Background: a 190 g fan hangs between two plastic carrier halves on pegs, and its blade tone of 1,125 Hz must not reach them. This part sits between each peg and the fan.

Requirements:
- Fan side: 4.4 mm hole through a flange 3 mm thick there. The part must stay in the hole while the fan is handled.
- Carrier side: a round peg, 2.7 mm at its tip and 2.8 mm at its root, standing on a flat floor.
- Floor and flange are 2 mm apart once the carrier is closed. The part fills that gap and keeps the snaps of the carrier loaded, with 5 to 15 N at each place.
- Six are used per module with two other ties of similar stiffness, so 600,000 a year.

The bush has to be soft enough to isolate and firm enough to preload, and a plain rubber sleeve with a collar does both. EPDM is compression moulded; with no undercut, it leaves the tool straight.

The sleeve is 4.5 mm across for a 4.4 mm hole, so it grips when pressed in, and a 0.3 mm chamfer starts it. It is about 2.8 mm long and stays inside the flange, which is 3 mm thick there. The 2.7 mm bore sits on the peg without slack.

The collar is 6.8 mm across and 2.24 mm tall for a gap of 2 mm. The flange presses only the ring outside its 4.4 mm hole, 21.1 mm². Pressed by 0.24 mm, it pushes back with about 3 MPa × 21.1 mm² × 0.107 = 6.8 N, within the 5 to 15 N asked for. Its stiffness is 28 N/mm; eight such supports under 190 g ring near 173 Hz, far below the blade tone.

The part in FreeCAD (millimetres):

```python
"""Isolator bush. A sleeve that lines a corner hole of the fan, and a collar, drawn at its free height, between the fan and a half."""

import FreeCAD as App
import Part
from FreeCAD import Vector

HOLE = 4.4
PLATE = 4
SKIN = 2
SQUEEZE = 0.12
PEG = 2.8
COLLAR_D = 6.8
BUSH_L = 3

origin = Vector(0, 0, 0)
down = Vector(0, 0, -1)
length = PLATE - SKIN + BUSH_L

collar = Part.makeCylinder(COLLAR_D / 2, (PLATE - SKIN) * (1 + SQUEEZE), origin, down)

sleeve = Part.makeCylinder(HOLE / 2 + 0.05, length, origin, down)
tip = min(sleeve.Edges, key=lambda e: e.CenterOfMass.z)
sleeve = sleeve.makeChamfer(0.3, [tip])

bore = Part.makeCylinder((PEG - 0.1) / 2, length + 2, Vector(0, 0, 1), down)

bush = collar.fuse(sleeve).cut(bore).removeSplitter()

result = bush
Part.show(result)
```
